- Job: in a bench instrument, close most of the gap between a power supply and the left housing wall. The supply's own fan blows its warm air out behind the baffle, and that air must not return to the intake in front. The supply gives off about 71 W (519 W / 0.88 - 519 W).
- Datum: the supply's lower outer edge, seen from the front. The supply rises 124 mm from it and runs 41 mm inward.
- Housing wall: 20.8 mm outward at a height of 129.2 mm, where the roof is. It leans 2.2 degrees outward going down.
- Base below: a trough with its floor at -26.2 mm, from 20.2 mm inward to 21.7 mm outward. The top of its outer wall is at -3 mm. Inward of the trough the base's floor is at -6.2 mm, with a 1.5 mm sheet flange on it.
- Assembly: the housing is lowered over the fitted baffle.
- Mains wiring is near, so the baffle must not feed a fire.
- 1,500 a year.

The gap has an awkward outline and almost no load, so I cut the baffle from flame-retardant foam on a steel-rule die. Foam gives way if the housing touches it on the way down, where a rigid plate would catch.

The outline is an L that hugs the supply. One leg fills the space beside it, the other drops into the trough below. The two edges against the supply have no clearance, because the baffle is fixed there. Towards the housing I leave 0.5 mm, and towards the trough 0.5 to 0.7 mm. These slits are small beside a gap more than 20 mm wide. Two larger ways stay open: over the supply, at least 5.2 mm high across its 41 mm, and under it, about 5 mm high from the baffle's inner end inward. Some warm air can return through them, so the baffle as drawn misses the need. Its outline must gain an arm over the supply and another under it, each as long as the supply is deep and 0.5 mm clear of the roof or the flange. A little air may still get round inward of the supply, so the air at the supply's intake must be measured at full load, with such a baffle cut by hand, before the die is made.

The outer edge leans 2.2 degrees like the wall, so the slit stays even over the full height. A step 1 mm above the base's rim lets the upper part reach out over that rim to the housing. At 10 mm thick, the foam stands upright by itself and has an edge wide enough to glue.

The model, in build123d:

```python
"""Air baffle, seen from the front in the instrument's coordinates: x to the right, y up.

The brief's datum is at x = -118, y = 45, and outward is toward -x.
"""

import math
from build123d import *

def tan(a): return math.tan(math.radians(a))


WALL = 2.8
HALF = 141.5
LEDGE = 177
SIDE_DRAFT = 2.2
SKIRT = 16
BASE_RIM = 42
CHASSIS_HALF = 77
SUPPLY = (225, 124, 41)
SUPPLY_AT = (27.5, 107)
BAFFLE_T = 10

x, z = -CHASSIS_HALF - SUPPLY[2], SUPPLY_AT[1] - SUPPLY[1] / 2
roof, step, floor = LEDGE - WALL - 0.5, BASE_RIM + 1, SKIRT + WALL + 0.7
side = lambda z: WALL + 0.5 - HALF - (LEDGE - z) * tan(SIDE_DRAFT)
with BuildPart() as baffle:
    with BuildSketch():
        Polygon((x, z), (x, roof), (side(roof), roof), (side(step), step), (-139.2, step), (-139.2, floor), (-98.5, floor), (-98.5, z), align=None)
    extrude(amount=BAFFLE_T)

result = baffle.part
```
